Close the underside of a drone's outer wing panel with one piece that suits left and right.

In mm, x from the aircraft's centre and y forward from the leading edge: the panel is a foam shell with a flat underside, from the joint at x 353 to the tip. Solid foam remains inboard of x 362 and outboard of x 935, and ahead of y −25. Cross ribs stand 75 to 95 apart. The aileron's hinge line runs from (501, −221) to (956, −176), and its tape needs 12 on each side of that line. Inboard of the aileron the trailing edge is at about y −287 to −274.

A servo goes in and out from below with its wiring. Its body lies at x 590 to 618 and y −81 to −50, with ears from y −84.4 to −44.4; its arm reaches x 625 and swings below the surface. Depth for this piece is 3. Air load at 4 g is about 450 Pa. 2,000 a year.

With a flat underside, a 3 mm foam sheet cut on a steel-rule die does the job, and turning it over makes the other hand.

The outline runs from x 358 to 939 and forward to y −21, so it laps the solid foam by 4 mm all round for glue. The rear edge follows the aileron. It stays 13 to 14 mm ahead of the hinge line, just clear of the tape's 12 mm. Inboard of x 490 there is no aileron, so the sheet steps back to between y −237 and −250 and the hollow can be larger there.

One window, 46 x 49 mm at x 584 to 630 and y −85 to −36, lets the servo in and out and gives its arm room to swing. It keeps the servo replaceable with the skin glued on. The servo's ears set its rear edge: they reach y −84.4 at the sheet's own level, so an edge at y −84 would overlap them by 0.4 mm, and y −85 leaves them 0.6 mm. Above the sheet the ears' rear ends stand in the panel's hollow and touch no foam.

Over a 95 mm bay the air load gives 0.00045 × 95² / 8 × 6 / 3² = 0.34 MPa in the sheet; a sample will be loaded to confirm it.

CAD program (FreeCAD, mm):

```python
"""Outer skin."""

import FreeCAD as App
import Part
from FreeCAD import Vector

SHEET = 3
WING_Z = 132
SKIN_Y = (-250, -21)
OUTER_SKIN = [(358, SKIN_Y[0]), (490, -237), (490, -209), (939, -164), (939, SKIN_Y[1]), (358, SKIN_Y[1])]
SERVO_WINDOW = (584, 630, -85, -36)  # the servo's ears reach y = -84.4


def round_corners(plate, radius):
    upright = [e for e in plate.Edges if e.BoundBox.ZLength > SHEET / 2]
    return plate.makeFillet(radius, upright)


def lower_skin(floor, outline):
    points = [Vector(x, y, floor) for x, y in outline]
    face = Part.Face(Part.makePolygon(points + points[:1]))
    return round_corners(face.extrude(Vector(0, 0, SHEET)), 2)


x0, x1, y0, y1 = SERVO_WINDOW
skin = lower_skin(WING_Z, OUTER_SKIN)
window = round_corners(Part.makeBox(x1 - x0, y1 - y0, SHEET, Vector(x0, y0, WING_Z)), 2)

result = skin.cut(window)
Part.show(result)
```
